This wheel hub carries a tyre and a belt drive on a 1.5 kg combat robot. Distances run outward from the face of the chassis wall, where an 18 × 1.6 mm washer lies; a 10 × 1 mm shim on it keeps it off the inner bearing's outer ring. Two 626 bearings, 19 mm outside and 6 mm wide, sit at 2.6 to 8.6 mm and 16.6 to 22.6 mm on a fixed 6 mm axle, with an 8 mm spacer between their inner rings; the axle bolt's head, 10 mm across, follows them. A 6 mm wide HTD 3M belt is centred at 6.3 mm and comes from a 28-tooth pulley that must drive the wheel at 1:1. The rubber tyre has a free bore of 42.2 mm, is 12.5 mm wide and starts at 13 mm. One wheel may have to take the full 0.9 N m of its motor, and side knocks that try to push the tyre off. Twelve are needed a year.

The 1:1 drive fixes 28 teeth, about 26 mm over their tips. That leaves 2.2 mm between the tooth grooves and the bearing seat, enough to put the inner bearing right under the belt. The outer bearing lies almost under the tyre's middle, so neither load overhangs.

Twelve a year suits printing, in PLA for stiffness. The hub prints on its outer face with the pulley up, and a support ring carries the shoulder between the bearings.

- Bearing seats are 18.94 mm for a press fit. The shoulder is 7.8 mm long, 0.2 less than the spacer, so tightening the axle doesn't load the balls sideways.
- The tyre seat is 44 mm, which stretches the tyre by 1.8 mm. A 45.2 mm rim inside and a 46.4 mm lip outside stop it walking off.
- The coned face from pulley to tyre also serves as the belt's outer flange. A 31 mm flange guards the inner side.

CAD program (build123d, mm):

```python
"""Hub. Pulley, cone and tyre seat in one solid body; inside, a bearing seat from each end with a shoulder between them."""

from math import pi
from build123d import *

LEAD_IN = 0.5
FIT = 0.2  # left between the inner bearing and the shoulder
PITCH = 3
TEETH = 28
PULLEY_R = TEETH * PITCH / (2 * pi) - 0.38
GROOVE_R, GROOVE_DEPTH = 0.95, 1.3
TYRE_BORE = 44
TYRE_WIDTH = 12.5
FLANGE_R, FLANGE_FROM, FLANGE_RIM = 15.5, 0.9, 0.5
LANE_FROM = 3.1
LANE = 6.4
TYRE_FROM, HUB_RIM_R, HUB_RIM_T = 13, 22.6, 0.5
BEARING_WIDTH = 6
BEARING_RELIEF = 16.5
BEARING_SEAT = 18.94
HUB_LIP_R, HUB_LIP_T = 23.2, 1.2  # keeps the tyre from walking off outward
AXLE_WASHER_T = 1.6
SHIM_T = 1
SPACER_LENGTH = 8
HUB_LENGTH = TYRE_FROM + TYRE_WIDTH + HUB_LIP_T
INNER_BEARING = AXLE_WASHER_T + SHIM_T
OUTER_BEARING = INNER_BEARING + BEARING_WIDTH + SPACER_LENGTH


def turned(profile):
    """A round body about z from its outline of (radius, z)."""
    with BuildPart() as body:
        with BuildSketch(Plane.XZ):
            Polygon(*profile, align=None)
        revolve(axis=Axis.Z)
    return body.part


def pulley_grooves():
    """HTD 3M grooves, one of them on the x axis."""
    with BuildSketch() as grooves:
        with PolarLocations(PULLEY_R - GROOVE_DEPTH + GROOVE_R + 1, TEETH):
            SlotCenterToCenter(2, 2 * GROOVE_R)
    return grooves.sketch


lane_to, seat, tyre_to, bore = LANE_FROM + LANE, TYRE_BORE / 2, TYRE_FROM + TYRE_WIDTH, BEARING_SEAT / 2
shoulder = INNER_BEARING + BEARING_WIDTH + FIT
with BuildPart() as hub:
    add(turned([(bore + 1, FLANGE_FROM), (FLANGE_R, FLANGE_FROM), (FLANGE_R, FLANGE_FROM + FLANGE_RIM), (PULLEY_R, LANE_FROM), (PULLEY_R, lane_to),
                (HUB_RIM_R, TYRE_FROM - HUB_RIM_T), (HUB_RIM_R, TYRE_FROM), (seat, TYRE_FROM + HUB_RIM_R - seat), (seat, tyre_to),
                (HUB_LIP_R, tyre_to), (HUB_LIP_R, HUB_LENGTH - LEAD_IN), (HUB_LIP_R - LEAD_IN, HUB_LENGTH),
                (bore + LEAD_IN, HUB_LENGTH), (bore, HUB_LENGTH - LEAD_IN), (bore, OUTER_BEARING), (BEARING_RELIEF / 2, OUTER_BEARING),
                (BEARING_RELIEF / 2, shoulder), (bore, shoulder), (bore, INNER_BEARING)]))
    extrude(Pos(0, 0, LANE_FROM) * pulley_grooves(), LANE, mode=Mode.SUBTRACT)

result = hub.part
```
